Design the lower right skin of a drone's front fuselage. It keeps out rain and gives the shape; frames inside carry the loads.

Datum: the seam behind the nose cap, the centre line, the ground.

- The skin runs from that seam to another 568 mm aft, and from the keel up to a hatch edge at 660 mm. A left skin meets it at the keel.
- The outside is flat below, at 460 mm. At the front it is 222 mm from the centre at its widest, 560 mm up. At the rear it is 256 mm, 660 mm up.
- Frames to glue to are centred 84 and 568 mm aft.
- Also glued inside are a ring that carries the nose cap, over the first 22 mm; a strip 24 mm wide behind the keel seam, from 133 to 562 mm aft; and a switch well with a stop button, by a flange 10 mm wide. A sill backs the hatch edge.
- A nose leg 15 mm thick passes through the keel, from 91 to 126 mm aft.
- A switch well opens through the side: 148 to 308 mm aft, 560 to 630 mm up, corners of 8 mm.
- Air pressure is about 1 kPa. Sun and rain.
- 40 a year.

Air pressure loads this skin, and so do the nose cap and a hand on the switches. On the nose cap's 0.12 m² the air pushes with at most 120 N, which is under 0.2 MPa in this skin. A push of 50 N on the stop button, borne by a strip 180 mm wide over the 200 mm from belly to hatch edge, bends it to 21 MPa, about half of what ASA bears. The switch opening takes 160 mm out of that strip, but the well is glued in all round it and bridges it with walls of 3 mm. So a 2 mm wall of ASA is enough between the frames, and ASA stands up to sunlight. It is vacuum-formed, then routed. Drawn sideways, the sheet stretches to about twice its area, so it must start at 4 mm or more to leave 2 mm.

The widest line at the front lies 100 mm below the hatch edge. Above it the side turns back in, by about 24 mm. A full-width chin drawn off downward would lock on its tool there. A half that ends at the keel comes off sideways, and 1.5 degrees of draft on the belly helps it.

Seams to nose cap, hatch and rear skin keep 0.15 mm on this side, half of a 0.3 mm gap. At the keel it stops 0.09 mm from the centre, for glue.

The leg's slot is 17 mm wide over both halves, 1 mm clear on each side, and runs from 87 to 129 mm aft. The switch opening is cut exactly to the well's mouth, 160 × 70 mm, so the two edges are flush.

The part in CadQuery (millimetres):

```python
"""Chin right.

x runs to the left from the centre line, y aft, z up from the ground; the seam behind the nose cap lies at y = -848.
The piece is built as a left half, then mirrored.
"""

import math
import cadquery as cq

SPLIT = 0.09  # half the glue line between two halves of a formed skin
SEAM = 0.3  # gap between neighbouring panels
DRAFT = 1.5  # degrees, on the sides, crown and keel of formed shells
BELLY = 460
HULL = (
    (-1216, 8, 542, 558, 550, 0, 2, 2),
    (-1195, 45, 521, 594, 550, 5, 2, 2.2),
    (-1135, 104, 495, 657, 553, 25, 2, 2.5),
    (-1020, 171, 471, 741, 556, 80, 2, 2.8),
    (-850, 222, BELLY, 797, 560, 130, 2.05, 3),
    (-560, 247, BELLY, 821, 610, 156, 2.3, 2.9),
    (-280, 256, BELLY, 834, 660, 172, 2.65, 2.7),
    (-124, 258, BELLY, 860, 660, 172, 2.85, 2.7),
    (10, 259, BELLY, 905, 660, 172, 2.9, 2.65),
    (150, 259, BELLY, 922, 660, 172, 2.9, 2.6),
    (400, 252, BELLY, 933, 660, 168, 2.7, 2.4),
    (480, 246, BELLY, 935, 664, 130, 2.6, 2.3),
    (600, 226, 496, 932, 700, 90, 2.5, 2.3),
    (745, 178, 564, 911, 760, 40, 2.4, 2.3),
    (820, 150, 602, 899, 780, 20, 2.4, 2.3),
    (900, 122, 656, 880, 790, 10, 2.4, 2.3),
    (965, 88, 712, 864, 790, 0, 2.4, 2.3),
)
HULL_WALL = 2
CAP_Y = -848
CHIN_Y = -280
WAIST = 660  # the seam between this skin and the hatch above it
PANEL_R = 8
SWITCH_PANEL = (-700, -540, 560, 630)
NOSE_LEG_THICK, NOSE_LEG_SLOT = 15, (-761, -719)

LEAN = math.tan(math.radians(DRAFT))


def solve(rises, low, high):
    """Where a rising function passes 0."""
    for _ in range(30):
        low, high = (low, (low + high) / 2) if rises((low + high) / 2) > 0 else ((low + high) / 2, high)
    return (low + high) / 2


def fairing(rows):
    """How far each row lies along the body, and how its sizes change there without overshooting."""
    steps = [math.hypot(b[0] - a[0], max(abs(v - u) for u, v in zip(a[1:4], b[1:4]))) for a, b in zip(rows, rows[1:])]
    rates = [[(v - u) / h for u, v in zip(a, b)] for a, b, h in zip(rows, rows[1:], steps)]
    inner = [[2 * p * q / (p + q) if p * q > 0 else 0 for p, q in zip(a, b)] for a, b in zip(rates, rates[1:])]
    return [sum(steps[:k]) for k in range(len(rows))], [rates[0], *inner, rates[-1]]


RUN, SLOPES = fairing(HULL)


def row_along(s):
    k = min(max(sum(r <= s for r in RUN) - 1, 0), len(HULL) - 2)
    h = RUN[k + 1] - RUN[k]
    t = (s - RUN[k]) / h
    return [(1 + 2 * t) * (1 - t) ** 2 * a + t * (1 - t) ** 2 * h * p + t * t * (3 - 2 * t) * b + t * t * (t - 1) * h * q
            for a, b, p, q in zip(HULL[k], HULL[k + 1], SLOPES[k], SLOPES[k + 1])]


def run_to(y):
    return solve(lambda s: row_along(s)[0] - y, -12, RUN[-1] + 20)


def station(y):
    """The faired row at y."""
    return row_along(run_to(y))


def stations(start, end, pitch):
    """Evenly spaced places from start to end: a loft through uneven sections bulges."""
    a, b = run_to(start), run_to(end)
    count = max(round((b - a) / pitch), 2)
    return [start, *(row_along(a + (b - a) * k / count)[0] for k in range(1, count)), end]


def fullness(row, x, z):
    """Under 1 inside the section of that row, over 1 outside."""
    _, half, bottom, top, mid, flat, above, below = row
    wide, high = abs(x) + LEAN * abs(z - mid), abs(z - mid) + LEAN * abs(x) * (mid > BELLY)
    if z >= mid:
        return (wide / half) ** above + (high / (top - mid)) ** above
    return (max(wide - flat, 0) / (half - flat)) ** below + (high / (mid - bottom)) ** below


def girth(y, count=56):
    """Points and normals all round the hull at y, from the keel on."""
    step = 0.05
    row, fore, aft = station(y), station(y - step), station(y + step)
    centre = row[4]
    spots = []
    for k in range(count):
        angle = math.radians(360 * k / count - 90)
        c, s = math.cos(angle), math.sin(angle)
        r = solve(lambda r: fullness(row, r * c, centre + r * s) - 1, 0, 400)
        x, z = r * c, centre + r * s
        normal = cq.Vector(
            fullness(row, x + step, z) - fullness(row, x - step, z),
            fullness(aft, x, z) - fullness(fore, x, z),
            fullness(row, x, z + step) - fullness(row, x, z - step),
        )
        spots.append((cq.Vector(x, y, z), normal.normalized()))
    return spots


def ring(y, depth=0.0):
    """Points all round the hull at y, depth under its outside."""
    points = []
    for p, n in girth(y):
        t = cq.Vector(0, 1, 0) - n * n.y
        points.append(p - n * depth + t * (depth * n.y / t.y))
    return points


def hoop(points, start=0):
    """A closed smooth wire through points."""
    points = points[start:] + points[:start]
    edge = cq.Edge.makeSpline(points, periodic=True, parameters=list(range(len(points) + 1)))
    return cq.Wire.assembleEdges([edge])


def body(start, end, depth):
    """The solid inside the hull from start to end, depth under its outside, with its seam at the crown."""
    wires = []
    for y in stations(start, end, 30):
        points = ring(y, depth)
        wires.append(hoop(points, len(points) // 2))
    return cq.Workplane(obj=cq.Solid.makeLoft(wires))


LOWER = (0, WAIST - SEAM / 2)
LEFT = (SPLIT, 400)
CHIN = (CAP_Y + SEAM / 2, CHIN_Y - SEAM / 2)

wall = body(*CHIN, 0).cut(body(*CHIN, HULL_WALL))
keep = cq.Workplane("XY", origin=(LEFT[0], -1300, LOWER[0])).box(
    LEFT[1] - LEFT[0], 1300, LOWER[1] - LOWER[0], centered=False
)

nose_leg_slot = (
    cq.Workplane("XY", origin=(0, sum(NOSE_LEG_SLOT) / 2, BELLY - 10))
    .rect(NOSE_LEG_THICK + 2, NOSE_LEG_SLOT[1] - NOSE_LEG_SLOT[0])
    .extrude(70)
    .edges("|Z")
    .fillet(2)
)

y0, y1, z0, z1 = SWITCH_PANEL
switch_opening = (
    cq.Workplane("YZ", origin=(120, (y0 + y1) / 2, (z0 + z1) / 2))
    .rect(y1 - y0, z1 - z0)
    .extrude(220)
    .edges("|X")
    .fillet(PANEL_R)
)

part = wall.intersect(keep).cut(nose_leg_slot).cut(switch_opening)

result = part.mirror("YZ")
```
